- Drives a flat belt from a track motor whose own bearings should not feel the belt's pull.
- Datum: the motor's mounting face; distances run along its shaft.
- Motor shaft: 6 mm diameter, ends at 20, with a 2 × 2 × 12 key from 6 to 18.
- Two ball bearings sit in the motor's mounting plate: 10 × 19 × 5 from 3 to 8, and 12 × 21 × 5 from 12 to 17. The plate ends at 17.
- Belt: 8 wide, 1 thick, its middle at 23.5. The other pulley is 63 mm across, for a ratio of 3.37 at the belt's middle.
- At assembly the belt already hangs on the other pulley. Its loop is clear of the case and held open in plain view, and this pulley is pushed into the loop end first.
- 72 N belt pull, 0.36 N m when the belt slips, 6,940 rpm.
- Needed: 40 a year.

If the pulley sat on the motor's shaft alone, the belt would load the motor's bearings. So the pulley is a sleeve with bearings of its own, and the shaft plugs into it with a key and brings only torque.

The belt's middle lies 9 mm beyond the front bearing's. With 9 mm between the bearings, the front one carries 72 × 18 / 9 = 144 N and the rear one 72 N.

The sleeve is turned from stainless 303, and its 10.01 and 12.01 mm seats are ground. Steel suits it because only 1 mm of wall remains over the keyway at the rear seat. A 14.5 mm collar stops the front bearing.

The crown is 18 mm across and 11 mm wide, falling by 0.5 mm on the diameter towards each edge. Beyond it a 5 mm nose tapers to 11 mm and leads the pulley into the hanging belt.

The part in build123d (millimetres):

```python
"""Motor pulley."""

from functools import cache
from build123d import *

PULLEY_X = 84
PULLEY_BOSS = 7
PULLEY_W = 11
SMALL_D = 18
MOTOR_X = 73
MOTOR_PLATE = (36, 48, 17)
QUILL_BEARINGS = [((10, 19, 5), 3), ((12, 21, 5), 12)]  # 6800 and 6801, each with its place: they take the belt's pull off the motor's shaft
MOTOR_SHAFT = (6, 20)
MOTOR_KEY = (2, 12)
M5_FIT = 0.01


def chamfered(points):
    """(radius, z) of a half section given as (diameter, z) or (diameter, z, chamfer)."""
    plain, out = [Vector(p[0] / 2, p[1]) for p in points], []
    for k, p in enumerate(points):
        sides = (plain[k - 1], plain[(k + 1) % len(plain)])
        out += [plain[k] + (s - plain[k]).normalized() * p[2] for s in sides] if len(p) > 2 else [plain[k]]
    return [(v.X, v.Y) for v in out]


def section(points):
    return Face(Wire.make_polygon([(r, 0, z) for r, z in chamfered(points)]))


def keyway(width, reach, start, end):
    return Solid.make_box(reach, width, end - start, Plane((0, -width / 2, start)))


def crown(diameter, start):
    return [(diameter - 0.5, start), (diameter, start + 3.5), (diameter, start + PULLEY_W - 3.5), (diameter - 0.5, start + PULLEY_W)]


(REAR_QUILL, REAR_QUILL_Z), (FRONT_QUILL, FRONT_QUILL_Z) = QUILL_BEARINGS
QUILL_SEATS, CROWN_Z, NOSE_L, MOTOR_KEY_REACH = (REAR_QUILL[0] + M5_FIT, FRONT_QUILL[0] + M5_FIT), PULLEY_X + PULLEY_BOSS - MOTOR_X, 5, MOTOR_SHAFT[0] / 2 + 1
QUILL_STEP, QUILL_END = REAR_QUILL_Z + REAR_QUILL[2], CROWN_Z + PULLEY_W + NOSE_L
MOTOR_PULLEY_SECTION = [(MOTOR_SHAFT[0], REAR_QUILL_Z, 0.3), (QUILL_SEATS[0], REAR_QUILL_Z, 0.3), (QUILL_SEATS[0], QUILL_STEP), (QUILL_SEATS[1], QUILL_STEP, 0.3), (QUILL_SEATS[1], MOTOR_PLATE[2]),
                        (14.5, MOTOR_PLATE[2]), (14.5, CROWN_Z), *crown(SMALL_D, CROWN_Z), (11, QUILL_END), (MOTOR_SHAFT[0], QUILL_END)]


@cache
def make_motor_pulley():  # a quill that the motor's shaft plugs into; its nose leads the belt on
    with BuildPart() as pulley:
        revolve(section(MOTOR_PULLEY_SECTION), Axis.Z)
        add(keyway(MOTOR_KEY[0], MOTOR_KEY_REACH, 0, QUILL_END), mode=Mode.SUBTRACT)
    return pulley.part


result = make_motor_pulley()
```
